In a pipette whose lower end comes off for the autoclave, a magnet in the handle moves the piston. The piston needs a head for the magnet to hold.

Interfaces, measured down from the underside of the retaining lip:
- the lip's opening is 6.5 mm, and the magnet, 6 mm across with a flat face, comes through it;
- the bore below is 7.5 mm across at the lip and 8.0 mm at the bottom;
- the lower stop is a plastic ring, 4.5 to 6.2 mm in diameter, 24.5 mm down;
- the piston is stainless, 4 mm across, with a 2.0 mm hole 5.5 mm deep and a 0.2 mm chamfer at its mouth.

The head must travel at least 22 mm and must not pass the lip. It is pulled with up to 10 N when the magnet tears off and pushed with up to 12 N. Steam at 121 °C, repeatedly. Make 10,000 a year.

The metal must be magnetic and survive steam. Stainless 430 is both; the austenitic grades would hardly hold to the magnet.

The head is a disc 7.2 mm across. It clears the narrow end of the bore by 0.15 mm all round and overlaps the lip by 0.35 mm. The chamfer takes 0.3 mm of that, so only 0.05 mm bears flat, but the rim is still 0.7 mm wider than the opening and the lip catches it when the unit is pulled off. At 2 mm thick it leaves 22.5 mm of travel. It covers the whole face of the magnet.

A stem 4 mm long goes into the piston. It is knurled to 2.06 mm over the crests, a press fit of 0.06 mm that holds without adhesive. The tapered nose starts it straight, and 1.5 mm of hole stays free beneath it. The 0.2 mm radius at the stem's root lies in the chamfer of the hole, so the shoulder seats flat on the piston. Stem, shoulder and knurl are turned in one chucking, to keep them true to each other.

The model, in CadQuery:

```python
"""Iron core, stem down. Z = 0 is the shoulder that seats on the piston, not the underside of the lip."""

import cadquery as cq

STEM_D = 2
STEM_L = 4
IRON_D = 7.2
IRON_T = 2
MOUTH = 0.2
STEM_NOSE, STEM_PRESS, IRON_CHAMFER = (0.2, 0.5), 0.06, 0.3  # the press is over the crests of the stem's knurl

r, stem = IRON_D / 2, (STEM_D + STEM_PRESS) / 2

result = (
    cq.Workplane("XZ")
    .moveTo(0, -STEM_L)
    .lineTo(stem - STEM_NOSE[0], -STEM_L)
    .lineTo(stem, STEM_NOSE[1] - STEM_L)
    .lineTo(stem, -MOUTH)
    .tangentArcPoint((stem + MOUTH, 0), relative=False)
    .lineTo(r, 0)
    .lineTo(r, IRON_T - IRON_CHAMFER)
    .lineTo(r - IRON_CHAMFER, IRON_T)
    .lineTo(0, IRON_T)
    .close()
    .revolve(360, (0, 0, 0), (0, 1, 0))
)
```
